Background: on each side of a spraying drone's landing gear, a member runs fore and aft between the front and rear legs. It carries the ends of two cross members and one mount of the spray boom.

Measured from the member's middle:
- Leg axes at ±120 mm. The member ends in joints bored 14 mm and must stay 9 mm clear of each leg's axis.
- An M3 bolt crosses each end joint at ±99 mm, 12.5° from horizontal.
- Cross members meet it at ±40 mm, in joints bored 14 mm and 40 mm long, each with a vertical M3 bolt.
- The boom's mount grips a 14 mm round over the middle 16 mm.
- In a hard landing each leg pulls outward with up to 100 N, and the cross members hold against it.
- It gets wet with spray.
- 120 a year.

Straight between its joints, this member needs no more than a sawn and drilled tube. The joints fix the outside at 14 mm, which leaves the wall.

The worst load is the legs' outward pull: 100 N acts 80 mm outside the nearest cross member, so the tube bends with 8 N m. A 1 mm wall gives 124 mm³ and 65 MPa, which 6061-T6 carries easily. The vertical bolt holes at that place lie near the neutral axis of this sideways bending, so they weaken it little.

The length is 222 mm, exactly the room between the legs' clearances. Four 3.2 mm holes go through both walls: two vertical at ±40 mm, two at ±99 mm turned to the legs' 12.5°. These different angles make the drilling jig matter, because they set the cross members level. The middle stays undrilled for the boom's mount. The tube is anodised against spray.

The model, in build123d:

```python
"""Rail."""

import math
from build123d import *

SIDES = (-1, 1)
TUBE_D = 14
TUBE_WALL = 1
HOOP_Y = 120
SPLAY = 12.5
TUBE_GAP = TUBE_D / 2 + 2
LEAN = math.tan(math.radians(SPLAY))
BAR_Y = 40
RAIL_L = 2 * (HOOP_Y - TUBE_GAP)
TEE_BOLT = 21
TEE_HOLE = 3.2


def along(origin, z, x=None):
    """A place whose z axis points the given way."""
    return Plane(origin, z_dir=z, x_dir=x).location if x else Plane(origin, z_dir=z).location


def bolt_hole(centre, way):
    """A hole through both walls of a tube: its mouth, its way, its diameter and its depth."""
    way = Vector(way).normalized()
    return Vector(centre) + way * TUBE_D / 2, -way, TEE_HOLE, TUBE_D + 2


RAIL_HOLES = [bolt_hole((s * x, 0, 0), way) for s in SIDES for x, way in ((BAR_Y, (0, 0, 1)), (HOOP_Y - TEE_BOLT, (0, -1, LEAN)))]
d = TUBE_D
wall = TUBE_WALL
length = RAIL_L
holes = RAIL_HOLES

with BuildPart() as part:
    with BuildSketch(Plane.YZ):
        Circle(d / 2)
        Circle(d / 2 - wall, mode=Mode.SUBTRACT)
    extrude(amount=length / 2, both=True)
    for mouth, inward, size, depth in holes:
        with Locations(along(mouth, inward)):
            Cylinder(size / 2, 2 * depth, mode=Mode.SUBTRACT)

result = part.part
```
